Cover for the right half of a toy robot's chest, pressed on by hand. It hides the frame behind it and carries a small cheek tile. 50,000 a year, used indoors.

Datum: the axle's centre, at the middle of the panel's width.

1. The axle runs across the robot. It is cross-shaped, upright, 4.7 mm over the tips with 1.8 mm arms, and ends 3.9 mm outward of the middle. The panel must not turn on it.
2. A middle panel's edge lies 12.2 mm inward; the tile's back lies 12.0 mm outward.
3. The tile has a hollow peg, 5.0 mm thick, pointing inward to 6.4 mm from the middle. Its axis is 16 mm above and 12 mm behind the datum.
4. An arm passes under the outer edge; its top is 3.7 mm above the datum.
5. A collar stands 20.5 mm or more behind the datum, above.
6. The face should stand upright in front and lean back over the shoulder, to about 34 mm high.

A solid block would sink and waste plastic, so the panel is a bent ABS skin of 1.5 mm with a flange up to 3.6 mm deep all round, injection moulded. It is 23.6 mm wide, which keeps 0.4 mm to the middle panel and 0.2 mm to the tile. The lower edge is cut level at 4 mm, above the arm. The top ends about 20 mm behind the axle, short of the collar.

The face turns from upright to nearly flat. Drawn straight forward, its top would lie only about 18° off the draw. I tilt the draw upward by 35°, about midway, so that every part of the face leaves the mould easily.

Two lugs behind the skin have cross-shaped holes. They grip two of the axle's tips by 0.1 mm, and their flanks stop the panel from turning. A third lug, 7.8 mm outward, has a 4.9 mm hole for the tile's peg. A notch and a fine line near the lower edge decorate the face; a pad behind the notch keeps the wall.

Solid lugs would be too thick: about 3.2 mm where the axle's two meet the pad, which leaves 1.6 mm under the notch, and 3.3 mm where the third meets the 1.5 mm skin. They would leave sink marks in the face. So each lug is slotted from behind, which leaves two walls, about 0.8 mm thick at the pad and 0.9 mm at the skin. The slots taper by 0.3° a side, half as much as the rest, to keep these walls even. The third lug's slot goes right up to the skin; the other two stop at the back of the pad, 3.6 mm behind the face, or they would break through into the 2 mm deep notch.

The axle's lugs reach below the panel's lower edge. They start 2 mm behind the face, level with the notch's floor; carried up to the face, they would end in lumps about 2.4 mm thick. Their four walls hold the axle over about 3 mm in all, half as much as solid lugs would, which is plenty for a panel of under 3 g. The third lug stands 0.5 mm clear of the side flange, so that the mould's steel between them is not too thin.

The model, in build123d:

```python
"""Right chest panel.

The origin is the axle's centre, at the middle of the width. z is the draw, 35 degrees up from straight forward; x points up and leans back by as much; y points outward once the panel is mirrored.
"""

import math
from build123d import *

U = 8  # hole and stud pitch
GAP = 0.1  # play over the two axle tips that the hole does not grip; also the corner radius of the fine line
BEAM_H = 7.4
HOLE_D = 4.9
AXLE_D, AXLE_ARM, FLANK_PLAY = 4.7, 1.8, 0.04
GRIP = 0.1  # interference over the other two axle tips; the hole grips only these, so that a hand can press the panel on
DRAFT = 0.6
SEAM_DEPTH = 0.2
PANEL_W, PANEL_WALL, PANEL_DEPTH = 23.6, 1.5, 3.6
LUG_WALL = 0.8  # nominal, for each of a slotted lug's two walls; with draft, 0.7 at the open end and up to 0.9 at the skin
NOTCH_L, NOTCH_W, NOTCH_DEPTH = 4, 6, 2
SIDE_FACE, SIDE_TILT = [(4, 7.5), (17.5, 7.5), (25.5, -1.5), (31, -10), (34, -19)], 35
CHEEK_PEG = (16, -12)
Z = Vector(0, 0, 1)
CUT, KEEP = Mode.SUBTRACT, Mode.INTERSECT


def polar(r, degrees):
    return r * math.cos(math.radians(degrees)), r * math.sin(math.radians(degrees))


def outline(points, radius=0):
    with BuildSketch() as sketch:
        Polygon(*points, align=None)
        if radius:
            fillet(sketch.vertices(), radius)
    return sketch.sketch


def discs(d, *centres):
    with BuildSketch() as sketch:
        with Locations(*(centres or [(0, 0)])):
            Circle(d / 2)
    return sketch.sketch


def pad(w, h, centre=(0, 0), radius=0.3):
    with BuildSketch() as sketch:
        with Locations(centre):
            RectangleRounded(w, h, radius)
    return sketch.sketch


def arms(width, d_along, d_across):
    with BuildSketch() as sketch:
        for angle, d in ((0, d_along), (90, d_across)):
            add(Rectangle(U, width, angle, mode=Mode.PRIVATE) & Circle(d / 2, mode=Mode.PRIVATE))
    return sketch.sketch


def cross(wider=0, grips=True):
    """Section of an axle hole. It grips two of the axle's tips and springs oval, or clears all four; its flanks carry the torque."""
    clear = AXLE_D + GAP + wider
    return arms(AXLE_ARM + FLANK_PLAY + wider, AXLE_D - GRIP + wider if grips else clear, clear)


def drafted(sketch, start, end, mode=Mode.ADD, angle=DRAFT):
    """Extrudes a sketch from z = start to z = end, narrowing on the way."""
    neutral, prisms = Plane((0, 0, start), z_dir=Z * (end - start)), []
    for face in (Pos(0, 0, start) * sketch).faces():
        prism = extrude(face, abs(end - start), dir=neutral.z_dir, mode=Mode.PRIVATE).solid()
        prisms.append(prism.draft([wall for wall in prism.faces() if abs(wall.normal_at().Z) < 0.5], neutral, angle) if angle else prism)
    add(prisms, mode=mode)


def straight(sketch, start, end, mode=Mode.ADD, plane=Plane.XY):
    return extrude(plane.offset(start) * sketch, end - start, dir=plane.z_dir, mode=mode)


def across(sketch, mode, width=6 * U):
    """Extrudes a sketch in x and z through the piece along y."""
    straight(sketch, -width / 2, width / 2, mode, Plane.XZ)


def tilted(points, tilt):
    c, s = polar(1, tilt)
    return [(u * c - v * s, u * s + v * c) for u, v in points]


def behind(face, depth=0):
    """Section of all that lies `depth` or more behind a panel's show face."""
    points = [Vector(p) for p in face]
    ways = [(b - a).normalized() for a, b in zip(points, points[1:])]
    points[0], points[-1] = points[0] - ways[0] * 9, points[-1] + ways[-1] * 9
    inward = [Vector(w.Y, -w.X) for w in (ways[0], *ways, ways[-1])]
    line = [p + (a + b) * (depth / (1 + a.dot(b))) for p, a, b in zip(points, inward, inward[1:])]
    with BuildSketch() as section:
        with BuildLine():
            FilletPolyline(*line, radius=max(3 - depth, 1))
            Polyline(line[-1], (line[-1].X + 20, line[-1].Y), (line[-1].X + 20, -60), (line[0].X - 20, -60), (line[0].X - 20, line[0].Y), line[0])
        make_face()
    return section.sketch


def panel_lug(face, centre, y, width, front=0, floor=PANEL_WALL):
    """A lug that starts `front` behind the show face, with its hole along y still to be cut.

    A slot from behind, up to `floor` behind the face, leaves two walls that are thin enough not to sink the face"""
    r, top = BEAM_H / 2, max(v for _, v in face) + 1
    low = centre[1] - r - 1
    with BuildPart() as slot:
        drafted(pad(3 * U, width - 2 * LUG_WALL, (centre[0], y)), low, top, angle=DRAFT / 2)
        across(behind(face, floor), KEEP)
    with BuildPart() as lug:
        drafted(pad(3 * U, width + 0.2, (centre[0], y)), top, low)
        across(Pos(*centre) * (discs(BEAM_H) + outline([(-r, 0), (r, 0), (r + 0.6, 40), (-r - 0.6, 40)])), KEEP)
        across(behind(face, front), KEEP)
        add(slot.part, mode=CUT)
    return lug.part


def panel_pockets(face, plan, depth):
    """What is taken from the show face inside `plan`."""
    with BuildPart() as pockets:
        drafted(plan, max(v for _, v in face) + 1, min(v for _, v in face) - U)
        across(behind(face, depth), CUT)
    return pockets.part


def panel_notches(face, places):
    return panel_pockets(face, Sketch() + [pad(NOTCH_L, NOTCH_W, (x, 0)) for x in places], NOTCH_DEPTH)


def panel_shell(face, notches):
    """A bent skin with a flange all round, and a pad behind each notch."""
    first, last, top, low = face[0][0], face[-1][0], max(v for _, v in face), min(v for _, v in face) - PANEL_WALL
    plan = pad(last - first, PANEL_W, ((first + last) / 2, 0), 1)
    with BuildPart() as hollow:
        drafted(pad(last - first - 2 * PANEL_WALL - 0.6, PANEL_W - 2 * PANEL_WALL - 0.4, ((first + last) / 2, 0)), low - 1, top)
        across(behind(face, PANEL_WALL), KEEP)
        for x in notches:
            drafted(pad(NOTCH_L + 2 * PANEL_WALL, NOTCH_W + 2 * PANEL_WALL, (x, 0)), top, low - 1, CUT)
    with BuildPart() as shell:
        drafted(plan, top + 1, low)
        across(behind(face) - behind(face, PANEL_DEPTH), KEEP)
        add(hollow.part, mode=CUT)
    return shell.part


def panel_recesses(face, notches):
    """Cuts the notches, and a line across the face at the lowest."""
    add(panel_notches(face, notches), mode=CUT)
    add(panel_pockets(face, pad(1, 2 * PANEL_W, (notches[0] + NOTCH_L / 2, 0), GAP), SEAM_DEPTH), mode=CUT)


SIDE_SECTION = tilted(SIDE_FACE, SIDE_TILT)
SIDE_NOTCHES = [SIDE_SECTION[0][0] + 1.6]
side = -1

face, peg = SIDE_SECTION, tilted([CHEEK_PEG], SIDE_TILT)[0]
with BuildPart() as panel:
    add(panel_shell(face, SIDE_NOTCHES))
    across(Rot(0, 0, SIDE_TILT) * pad(U, 4 * U, (SIDE_FACE[0][0] - U / 2, 0)), CUT)
    for y in (-2.3, 2.3):
        add(panel_lug(face, (0, 0), y, 3.2, NOTCH_DEPTH, PANEL_DEPTH))  # from the notch's floor; slotted up to the pad
    across(Rot(0, 0, SIDE_TILT) * cross(), CUT)
    add(panel_lug(face, peg, -7.8, 3.2))  # 0.5 clear of the side flange
    across(discs(HOLE_D, peg), CUT)
    panel_recesses(face, SIDE_NOTCHES)
    if side < 0:
        mirror(about=Plane.XZ, mode=Mode.REPLACE)

result = panel.part
```
